Design the back half of a prosthetic finger's first segment. Datum: the knuckle's hinge line; x toward the fingertip, z toward the back. The next hinge is at x = 41.

- Below: a flexible strip, 14 mm wide, top face at z = 0.6, which you clamp.
- Through it rise lugs of the lower half, 8 mm wide and up to z = 7.3, holding glued cross pins and springs. The springs run out through both your ends, to pins in lugs of the palm and of the next segment. These lugs too are 8 mm wide and stay below z = 7.3; with the finger open they reach in to x = 3 and x = 38.3. At x = 20.5 a post ends at z = 6.8, with a core hole for a 2.2 mm screw (head 4.2 x 1.8).
- Flush with the lower half: half width 7.3 to 7.5 mm. Back at z = 13.1, 11.6 and 10.2 for x = 9, 20.5 and 33.
- Open finger: your ends stop it, against a palm face leaning 15 degrees toward the fingertip, and against the next segment when that is bent 25 degrees.

A visitor bending it back puts about 60 N on the knuckle end. 450 a year.

The two ends do the work, so their angles come first. The knuckle end leans 15 degrees to lie flat on the palm's face. The other leans 12.5 degrees, half of the 25 at which the segments meet, so both covers can share the angle. Flat contact spreads the 60 N over the end face.

It is PA12, powder printed on its side, so bending runs along the layers.

A channel 8.4 mm wide, with its roof at z = 7.6, passes over the lugs, with 0.2 mm a side and 0.3 mm above. Its walls also keep the cross pins from working out, should their glue let go.

One screw at the middle holds it. Under the head a boss reaches down to z = 7.1, which leaves 1.7 mm of nylon to clamp with and stops 0.3 mm short of the post. So the screw presses the cover's edges on the strip, not on the post. The head's seat is at z = 8.8, which sinks it about 1 mm below the back.

The model, in build123d:

```python
"""Inner cover."""

import math
from functools import cache
from build123d import *

CLEAR = 2.4
SINK = 4.6
LONG = 41
INNER_ROWS = [(-0.06, 7.3, -8, 14.2), (0.22, 7.4, -8.1, 13.1), (0.5, 7.5, -9.5, 11.6), (0.8, 7.4, -8.3, 10.2), (1.12, 7.3, -7.2, 9)]  # share of the length, half width, palm side, back
SLANT_ROOT, SLANT_MIDDLE = 15, 12.5  # end faces of the covers: the backstops
LIGAMENT_T = 1.2
SPINE_W = 8
ANCHOR_Z = 5.5
INNER_SEAT = 8.8
HALF = LIGAMENT_T / 2
X = Vector(1, 0, 0)
CUT, KEEP = Mode.SUBTRACT, Mode.INTERSECT


def polar(r, angle, about=(0, 0)):
    return about[0] + r * math.cos(math.radians(angle)), about[1] + r * math.sin(math.radians(angle))


def rod(d, z0, z1, place=Location()):
    """A round boss or hole along the z of a place."""
    return Solid.make_cylinder(d / 2, z1 - z0, Plane(place).offset(z0))


def outline(points, plane=Plane.XY):
    """A closed sketch through corners (u, v), or (u, v, radius) where one is rounded."""
    face = Face(Wire.make_polygon([p[:2] for p in points]))
    for u, v, r in (p for p in points if len(p) == 3):
        face = face.fillet_2d(r, [face.vertices().sort_by_distance((u, v, 0))[0]])
    return plane * face


def mirrored(right):
    return right + [(-p[0], *p[1:]) for p in reversed(right)]


def front_cut(points, x0, x1):
    return Solid.extrude(outline(points, Plane.YZ.offset(x0)), X * (x1 - x0))


def oval(u0, u1, v0, v1, below, above, mid=None):
    """16 points round a section; a fullness of 2 gives an ellipse, 5 nearly a square."""
    mid, points = (v0 + v1) / 2 if mid is None else mid, []
    for k in range(16):
        c, s = polar(1, 22.5 * k + 90)
        n = above if s > 0 else below
        r = (abs(c) ** n + abs(s) ** n) ** (-1 / n)
        points.append(((u0 + u1) / 2 + r * c * (u1 - u0) / 2, mid + r * s * (v1 - mid if s > 0 else mid - v0)))
    return points


def skin(rings):
    return Solid.make_loft([Wire([Edge.make_spline([Vector(p) for p in ring], periodic=True, parameters=list(range(len(ring) + 1)))]) for ring in rings])


@cache
def inner_skin(length):
    return skin([[(t * length, y, z) for y, z in oval(-half, half, z0, z1, 3, 2.5, 0)] for t, half, z0, z1 in INNER_ROWS])


def slant(angle, z):
    return z * math.tan(math.radians(angle))


length = LONG

with BuildPart() as cover:
    add(inner_skin(length))
    extrude(outline([(slant(SLANT_ROOT, HALF), HALF), (length + slant(SLANT_MIDDLE, HALF), HALF), (length + slant(SLANT_MIDDLE, 16), 16), (slant(SLANT_ROOT, 16), 16)], Plane.XZ), 10, both=True, mode=KEEP)
    add(front_cut(mirrored([(SPINE_W / 2 + 0.2, 0), (SPINE_W / 2 + 0.2, ANCHOR_Z + 2.1, 0.5)]), -1, length + 5) - rod(5.2, INNER_SEAT - 1.7, 9, Pos(length / 2, 0)), mode=CUT)
    add([rod(SINK, INNER_SEAT, 15, Pos(length / 2, 0)), rod(CLEAR, 0, 15, Pos(length / 2, 0))], mode=CUT)

result = cover.part
```
